- Two of these carry the pivot on which a drone's spray head swings up for folding. One lies on each side of a 12 mm thick metal rib.
- Datum: the pivot's axis, with x outward and y up. The pivot is an M6 bolt through both.
- The rib ends 12 mm above the pivot. It has M4 through holes at (−8, 21) and (5, 21).
- Between the pair, below the rib, turns a lug with friction washers, 12 mm thick in all. A spring squeezes the stack with 550 N.
- Room: a screw head begins at x = −18.5, and the tube's clamp bulges out from y = 28.8 upward. The spray head's flat top, wider than the pair, lies 13 mm below the pivot and swings round it by 70°, outward and up.
- A 50 N sideways knock on the spray disc, 200 mm below the pivot.
- Pesticide and washing.
- 2,000 a year.

Rib and lug stack are equally thick, so the part can be a flat plate with no step. It is cut by laser from 3 mm 6061-T6, tumbled and anodised. Being symmetrical through its thickness, it serves on either side.

A sideways knock gives 50 N × 0.2 m = 10 N m. The two plates take it as a couple, 15 mm apart: 670 N each, in their own plane. On the pivot bolt that is 670/(6 × 3) = 37 MPa, and across the 23.3 mm wide eye 670/((23.3 − 6.2) × 3) = 13 MPa.

That holds once the bolt bears in its holes. Their play lets the plates bend sideways first, and at worst they take the whole knock so. At the rib's end, 212 mm above the disc, that is 50 N × 0.212 m / 2 = 5.3 N m each. On a section of 24.6 × 3 mm it gives 5300/(24.6 × 3²/6) = 144 MPa, against about 240 MPa at yield, so the plates spring back.

The pivot's hole is 6.2 mm and the two fixing holes are 4.3 mm. Two screws rather than one keep the plate from turning on the rib.

The top edge lies 27 mm above the pivot, just under the clamp's bulge, and the inner edge at x = −14 clears the screw head by 4.5 mm. The rounded lower end reaches 11 mm from the pivot and clears the swinging head by 2 mm.

CAD program (build123d, mm):

```python
"""Stalk cheek."""

import functools
import math
from build123d import *

CLAMP_PINCH_Z = -29
TILT_AT = (35, -50)
TILT_BOLT = 6
CHEEK_T = 3
CHEEK_R = 11
CHEEK_SCREWS = (27, 40)
ALONG_Z = Vector(0, 0, 1)
CUT = Mode.SUBTRACT


def outline(corners, inset=0.0, plane=Plane.XY):
    """A face through corners (x, y) or (x, y, radius), drawn inset all round."""
    points = [Vector(*c[:2]) for c in corners]
    sense = math.copysign(1, sum(a.cross(b).Z for a, b in zip(points, points[1:] + points[:1])))
    marks = []
    for k, corner in enumerate(corners):
        come, go = (points[k] - points[k - 1]).normalized(), (points[(k + 1) % len(points)] - points[k]).normalized()
        turn = math.atan2(come.cross(go).Z, come.dot(go))
        inward = ALONG_Z.cross(come + go).normalized() * sense
        tip, convex = points[k] + inward * inset / math.cos(turn / 2), math.copysign(1, turn * sense)
        radius = max(corner[2] - convex * inset, 0.3) if corner[2:] and corner[2] else 0
        back = radius * abs(math.tan(turn / 2))
        marks.append((tip - come * back, tip + inward * convex * radius * (1 / math.cos(turn / 2) - 1), tip + go * back))
    edges = []
    for (start, middle, end), following in zip(marks, marks[1:] + marks[:1]):
        if start != end:
            edges.append(Edge.make_three_point_arc(start, middle, end))
        edges.append(Edge.make_line(end, following[0]))
    return Face(Wire(edges)).moved(plane.location)


piece = functools.cache
CHEEK_SPOTS = [(x - TILT_AT[0], CLAMP_PINCH_Z - TILT_AT[1]) for x in CHEEK_SCREWS]


@piece
def make_stalk_cheek():
    """One of the two plates on the rib that the spray head pivots between."""
    (back, level), top = CHEEK_SPOTS[0], CHEEK_SPOTS[0][1] + 6
    with BuildPart() as cheek:
        with BuildSketch():
            add(outline([(CHEEK_R, -CHEEK_R, CHEEK_R - 0.1), (CHEEK_R, top, 3), (back - 6, top, 3), (back - 6, level - 6, 10),
                         (-CHEEK_R, -CHEEK_R, CHEEK_R - 1)]))
            Circle(TILT_BOLT / 2 + 0.1, mode=CUT)
            with Locations(*CHEEK_SPOTS):
                Circle(4.3 / 2, mode=CUT)
        extrude(amount=CHEEK_T)
    return cheek.part


result = make_stalk_cheek()
```
